The hollow base of a painting robot is closed underneath by a steel disc, 376 mm across and 3 mm thick, and this part seals that joint. The disc lies in a flat machined recess of 380 mm diameter round a 330 mm opening, and twelve M5 screws hold it on a 356 mm circle, the first at 15°. Air inside stands 0.05 bar above the booth, where paint solvents run down to the floor; 300 are needed a year.

The pressure is slight: 5,000 Pa on a 330 mm opening pushes with 430 N, or 36 N a screw. Solvent decides the material, so I use FKM sheet. It bears hydrocarbons such as xylene and white spirit, but ketones and esters, such as acetone and butyl acetate, swell it badly; for a booth that uses those, the ring must be cut from 1 mm expanded PTFE sheet instead.

At 1 mm thick the FKM can be squeezed by about a fifth at the screws, to 0.8 mm, which takes up small unevenness between disc and seat. Between screws 93 mm apart it is squeezed less, because the 3 mm disc bows. A fifth takes at least 1 MPa, or 23 N per mm of the ring's length, and that would bow a 23 mm wide strip of the disc, held at both screws, by 0.4 mm. A leak test at 0.05 bar must show that the joint is tight there, with FKM and also with PTFE, which springs back less; if it leaks, twelve more screws midway, through disc and ring into blind threads in the base, cut the bow to a sixteenth.

The ring runs from the opening's edge at 330 mm out to 376 mm, flush with the disc and 2 mm clear of the recess wall. That leaves 10 mm of rubber inside each screw hole and 7 mm outside. The holes are 6 mm, so the soft ring drops over M5 screws without being dragged. A flat outline with round holes suits a simple cutting die.

The part in FreeCAD (millimetres):

```python
"""Floor gasket."""

import math
import FreeCAD as App
import Part
from FreeCAD import Vector

GASKET = 1
FLOOR_HOLE = 330
FLOOR_PLATE = 376


def polar(r, angle):
    return r * math.cos(math.radians(angle)), r * math.sin(math.radians(angle))


def circle(pcd, count, start=0):
    return [polar(pcd / 2, start + 360 * k / count) for k in range(count)]


FLOOR_SCREWS = circle(356, 12, 15)

plate = Part.makeCylinder(FLOOR_PLATE / 2, GASKET)
opening = Part.makeCylinder(FLOOR_HOLE / 2, GASKET)
holes = [Part.makeCylinder(6 / 2, GASKET, Vector(x, y, 0)) for x, y in FLOOR_SCREWS]

result = plate.cut([opening] + holes)
Part.show(result)
```
